Design the hinged cover of a busway plug-in unit, lifted overhead and used in dry rooms, 3,000 a year. From the box's back (x), line end (y) and mid-width (z), it closes an opening at x 178.5, 300 mm long and 250 mm wide; a 200 mm long hinge leaf lies on its load end at y 303, up to x 176.5, with the pin at x 159.5, and a catch nose, 2.28 mm thick from y 7, sweeps z -19.7 to 5 and stands 24 mm proud. Inside, it pushes back an interlock bolt at y 86, z 83, and carries an earth stud at y 266, z 0 and a keeper with a rivet at y 186, z 48, which at y 196 must hold the cover against a 150 N pull at its line edge, yet let a screwdriver in at y 186.5, z 71.

A shallow tray of 1.52 mm DC01 steel, laser cut and bent four times, laps over the box with 1.5 mm of clearance. In dry rooms that overlap closes the box without a gasket, and the rims run on at the corners to close those too.

The 17 mm rims also give the stiffness. With the keeper holding, a 150 N pull bends the cover on a 199 mm lever, about 30 Nm. The rims see 30,000 x 15.3 / 4,050 = 113 MPa; a flat sheet would see about 300 MPa and yield. On the load end the rim is the face for the hinge leaf.

The catch's slot is 7.3 mm wide, with 3.8 mm of it on the line side of the nose. As the cover lifts 24 mm off the nose, the slot moves about 2.6 mm towards the hinge and needs that room.

A 9 x 4 mm slot admits a screwdriver to the interlock but no finger.

CAD program (FreeCAD, mm):

```python
"""Cover.

x counts from the box's opening, which is 178.5 from its back; y counts from the line end and z from mid-width.
"""

import math

import FreeCAD as App
import Part
from FreeCAD import Vector

SHEET = 1.52
MEDIUM = 2.28
BAR = 4.76
HALF = SHEET / 2
PLAY = 0.3
RIVET_HOLE = 4.2
LENGTH = 300
TOP = 125
COVER_GAP, COVER_RIM = 1.5, 17
LIFT = TOP + COVER_GAP + SHEET
COVER_STUD = (266, 0)
CRANK_Z = 71
RELEASE_SLOT, KEEPER_RIVET = (186.5, CRANK_Z), (186, 48)
CATCH_Y = 7
CATCH_Z = 11
CATCH_SWING = 12
CATCH_NECK = -6
CATCH_CHIN = (49, -21)


def box(x0, x1, y0, y1, z0, z1):
    return Part.makeBox(x1 - x0, y1 - y0, z1 - z0, Vector(x0, y0, z0))


def rounded(block, axis, radius):
    """Block with the edges along the axis rounded on its +x face."""
    top = max(v.X for v in block.Vertexes)
    edges = [
        e for e in block.Edges
        if abs(e.CenterOfMass.x - top) < 0.001
        and abs((e.Vertexes[1].Point - e.Vertexes[0].Point).dot(axis)) > 0.001
    ]
    return block.makeFillet(radius, edges)


def bent(axis, y0, y1, z0, z1):
    """Sheet bent into a channel along the axis, open towards -x; one thickness inside the bends."""
    dy, dz = (0, SHEET) if axis.y else (SHEET, 0)
    outside = rounded(box(edge, SHEET, y0, y1, z0, z1), axis, 2 * SHEET)
    inside = rounded(box(edge, 0, y0 + dy, y1 - dy, z0 + dz, z1 - dz), axis, SHEET)
    return outside.cut(inside)


def hole(place, d):
    return Part.makeCylinder(d / 2, 2 * BAR, Vector(-BAR, *place), Vector(1, 0, 0))


def release_slot():
    y, z = RELEASE_SLOT
    r = 4 / 2
    a = 9 / 2 - r
    x = -BAR
    wire = Part.Wire([
        Part.LineSegment(Vector(x, y - a, z - r), Vector(x, y + a, z - r)).toShape(),
        Part.Arc(Vector(x, y + a, z - r), Vector(x, y + a + r, z), Vector(x, y + a, z + r)).toShape(),
        Part.LineSegment(Vector(x, y + a, z + r), Vector(x, y - a, z + r)).toShape(),
        Part.Arc(Vector(x, y - a, z + r), Vector(x, y - a - r, z), Vector(x, y - a, z - r)).toShape(),
    ])
    return Part.Face(wire).extrude(Vector(2 * BAR, 0, 0))


edge, side, end = SHEET - COVER_RIM, LIFT - HALF, COVER_GAP + HALF
cover = bent(Vector(0, 1, 0), 0.25, LENGTH - 0.25, -LIFT, LIFT)
parts = [bent(Vector(0, 0, 1), -end - HALF, LENGTH + end + HALF, -TOP + 0.25, TOP - 0.25)]
for level in (side, -side):  # the rims run on to close the corners
    parts.append(box(edge, -2, -COVER_GAP, LENGTH + COVER_GAP, level - HALF, level + HALF))
for level in (-end, LENGTH + end):
    parts.append(box(edge, -2, level - HALF, level + HALF, -TOP - 1, TOP + 1))
cover = cover.multiFuse(parts).removeSplitter()

swing = math.radians(-CATCH_SWING)
chin = CATCH_CHIN[0] * math.sin(swing) + CATCH_CHIN[1] * math.cos(swing)
catch_slot = box(-BAR, BAR, CATCH_Y - 3.8, CATCH_Y + MEDIUM + 1.2, CATCH_Z + chin - 0.2, CATCH_Z + CATCH_NECK + PLAY)
for cutter in (catch_slot, release_slot(), hole(KEEPER_RIVET, RIVET_HOLE), hole(COVER_STUD, 5)):
    cover = cover.cut(cutter)

result = cover
Part.show(result)
```
